In a drinks kiosk, a robot arm stands on two cross bearers; this rail carries their ends on one side of the frame. It fits between two posts 960 mm apart, each drilled for two M8 screws, 20 mm above and below the rail's centreline. The bearers are 80 mm high and 40 mm wide. They butt against its inner face, centred 220 and 580 mm from the front post, with M8 threads in their ends, also 20 mm above and below the centreline. Cabinet panels 6 mm thick meet its top and bottom edges in its middle plane and must be held there. The moving arm loads either bearer joint with up to 520 N, up or down. Indoor use; 40 rails a year.

Slotted 80 × 40 mm profile in 6063-T6 does most of this as bought. Its slots, 8.2 mm wide, take the panel edges, and its two cores lie 40 mm apart, just where the posts' screws arrive. The rail stands with its 80 mm upright, the stiff way: 520 N at the rear bearer bends it with 520 × 580 × 380 / 960 = 119 N m.

A single 40 mm profile would have one core, so one screw at each end, and its edges would lie just where the bearers' screws arrive.

The bar is sawn to 960 mm and both ends are tapped M8, 23 mm deep. Four 9 mm cross holes, in pairs at 220 and 580 mm, let the bearer screws pass from outside. A drilling jig sets them. Black powder coat finishes it.

The model, in FreeCAD:

```python
"""Bearer side rail, drawn on end: z = 0 is its end at the front post, and its 80 mm height lies along x."""

import FreeCAD as App
import Part
from FreeCAD import Vector

CLEAR = {3: 3.4, 4: 4.5, 5: 5.5, 6: 6.6, 8: 9, 10: 11}


def grid(us, vs):
    return [(u, v) for u in us for v in vs]


PROFILE, SLOT, SLOT_LIP, SLOT_WIDE, SLOT_DEEP, PROFILE_CORE = 40, 8.2, 4.3, 20, 12.2, 6.8  # 40 series, slot 8
SPAN = 960  # between posts
FRONT_Y = -420
BEARERS_Y = (-180, 180)
# x along Z, y along X, normal +Y
PLANE_ZX = App.Placement(Vector(0, 0, 0), App.Rotation(Vector(1, 1, 1), -120))


def polygon(points):
    points = [Vector(x, y, 0) for x, y in points]
    return Part.Face(Part.makePolygon(points + points[:1]))


def rounded_rectangle(width, height, radius, x=0, y=0):
    u, v = width / 2 - radius, height / 2 - radius
    corners = [(u, v), (-u, v), (-u, -v), (u, -v)]
    arcs = [
        Part.makeCircle(radius, Vector(x + cx, y + cy, 0), Vector(0, 0, 1), 90 * k, 90 * (k + 1))
        for k, (cx, cy) in enumerate(corners)
    ]
    edges = []
    for k, arc in enumerate(arcs):
        following = arcs[(k + 1) % 4]
        edges += [arc, Part.makeLine(arc.Vertexes[-1].Point, following.Vertexes[0].Point)]
    return Part.Face(Part.Wire(edges))


def profile_section(cells):
    """Slotted profile, one or two cells wide along x."""
    half, floor = PROFILE / 2, PROFILE / 2 - SLOT_DEEP
    side = [(half + 1, SLOT / 2), (half - SLOT_LIP, SLOT / 2), (half - SLOT_LIP, SLOT_WIDE / 2), (half - SLOT_LIP - 2, SLOT_WIDE / 2), (floor, SLOT / 2)]
    slot = polygon(side + [(u, -v) for u, v in side[::-1]])
    centres = [PROFILE * (k - (cells - 1) / 2) for k in range(cells)]
    slots = [(x, turn) for x in centres for turn in (90, 270)] + [(centres[-1], 0), (centres[0], 180)]
    openings = [slot.rotated(Vector(0, 0, 0), Vector(0, 0, 1), turn).translated(Vector(x, 0, 0)) for x, turn in slots]
    openings += [Part.Face(Part.Wire(Part.makeCircle(PROFILE_CORE / 2, Vector(x, 0, 0)))) for x in centres]
    u, v = (cells * PROFILE - 10) / 2, (PROFILE - 10) / 2
    openings += [rounded_rectangle(5.5, 5.5, 1, x, y) for x, y in grid((-u, u), (-v, v))]
    if cells > 1:
        openings.append(rounded_rectangle(15, PROFILE - 6, 2))
    return rounded_rectangle(cells * PROFILE, PROFILE, 3).cut(openings).Faces[0]


def profile(cells, length, through_y):
    """A sawn length along z, its ends tapped M8, with cross holes for the screws of the rails that meet it."""
    bar = profile_section(cells).extrude(Vector(0, 0, length))

    # cross holes
    tools = [
        Part.makeCylinder(CLEAR[8] / 2, PROFILE + 2, Vector(u, v, -PROFILE / 2 - 1)).transformed(PLANE_ZX.toMatrix())
        for u, v in through_y
    ]

    # end threads
    m, depth = 8, 23
    cores = [PROFILE * (k - (cells - 1) / 2) for k in range(cells)]
    for x, z in grid(cores, (0, length - depth)):
        tools.append(Part.makeCylinder(m / 2, depth, Vector(x, 0, z)))

    return bar.cut(tools)


def both_cores(*levels):
    return [z + way * PROFILE / 2 for z in levels for way in (-1, 1)]


SIDE_START = FRONT_Y + PROFILE / 2

result = profile(2, SPAN, grid([y - SIDE_START for y in BEARERS_Y], both_cores(0)))
Part.show(result)
```
